Some 771,000 of these sheets a year make up 90 mm stator stacks for an eight-pole servo motor that runs at 1,500 rpm, so the iron sees 100 Hz. The rotor inside is 114.4 mm across. The aluminium housing outside has a 170 mm bore; it is heated to 140 °C to take the stack and must still grip it at 100 °C. Twelve coils, each of 35 turns of 1.5 mm wire, are wound in place by a needle 2.8 mm wide that enters from the rotor's side. A 3 mm pin, centred at radius 84.5 mm and 247° from the middle of a tooth, clocks the stack in the housing.

At this quantity a progressive die is the only sensible tool, fed with varnished 0.35 mm M270-35A strip; the thin sheet keeps eddy losses low at 100 Hz. The bore is 116 mm, which leaves a 0.8 mm air gap.

Twelve teeth of 16 mm carry the coils. A tooth's flux splits both ways behind it, so the yoke needs half a tooth's width, and it has 8.0 mm behind the middle of each slot. The slot mouths are 4.4 mm wide and give the needle 0.8 mm on either side.

The outside is 170.22 mm. At 140 °C the housing's bore has grown by nearly 0.5 mm, so the stack drops in freely, and about 0.06 mm of interference is left at 100 °C. The 3.1 mm notch for the pin lies close behind a tooth, where the yoke is 10 mm thick, and still leaves 7.8 mm.

The model, in CadQuery:

```python
"""Stator lamination."""

from math import cos, radians, sin
import cadquery as cq

STATOR_FIT = 0.22  # shrunk in at 140 C; 0.06 is left at the housing's rated 100 C, and the grip lasts to 130 C
STATOR_SHEET_T = 0.35
STATOR_D, STATOR_BORE, TEETH = 170, 116, 12
TOOTH_W = 16
TIP_U = 60
YOKE_U = 74.5
SLOT_MOUTH = 4.4
SLOT_R = 0.5
STATOR_KEY_R = 84.5
STATOR_KEY_ANGLE = 247
NOTCH_D = 3.1


def polar(radius, angle):
    return radius * cos(radians(angle)), radius * sin(radians(angle))


STATOR_KEY_AT = polar(STATOR_KEY_R, STATOR_KEY_ANGLE)


def slot_outline():
    """One slot, about the line half way between two teeth."""
    half = radians(180 / TEETH)
    turned = lambda u, v: (u * cos(half) + v * sin(half), v * cos(half) - u * sin(half))
    lip = turned(TIP_U, (TIP_U * sin(half) - SLOT_MOUTH / 2) / cos(half))
    side = [(STATOR_BORE / 2 - 1, -SLOT_MOUTH / 2), lip, turned(TIP_U, TOOTH_W / 2), turned(YOKE_U, TOOTH_W / 2)]
    points = side + [(YOKE_U / cos(half), 0)] + [(x, -y) for x, y in side[::-1]]
    # all corners are rounded but those in the bore and the one at the yoke's middle
    return cq.Sketch().polygon(points + points[:1]).vertices("not (<X or >X)").fillet(SLOT_R).reset()


sheet = (
    cq.Workplane("XY")
    .circle((STATOR_D + STATOR_FIT) / 2)
    .circle(STATOR_BORE / 2)
    .extrude(STATOR_SHEET_T)
)

slot = cq.Workplane("XY").placeSketch(slot_outline()).extrude(STATOR_SHEET_T)
for i in range(TEETH):
    sheet = sheet.cut(slot.rotate((0, 0, 0), (0, 0, 1), (i + 0.5) * 360 / TEETH))

notch = cq.Workplane("XY").center(*STATOR_KEY_AT).circle(NOTCH_D / 2).extrude(STATOR_SHEET_T)

result = sheet.cut(notch)
```
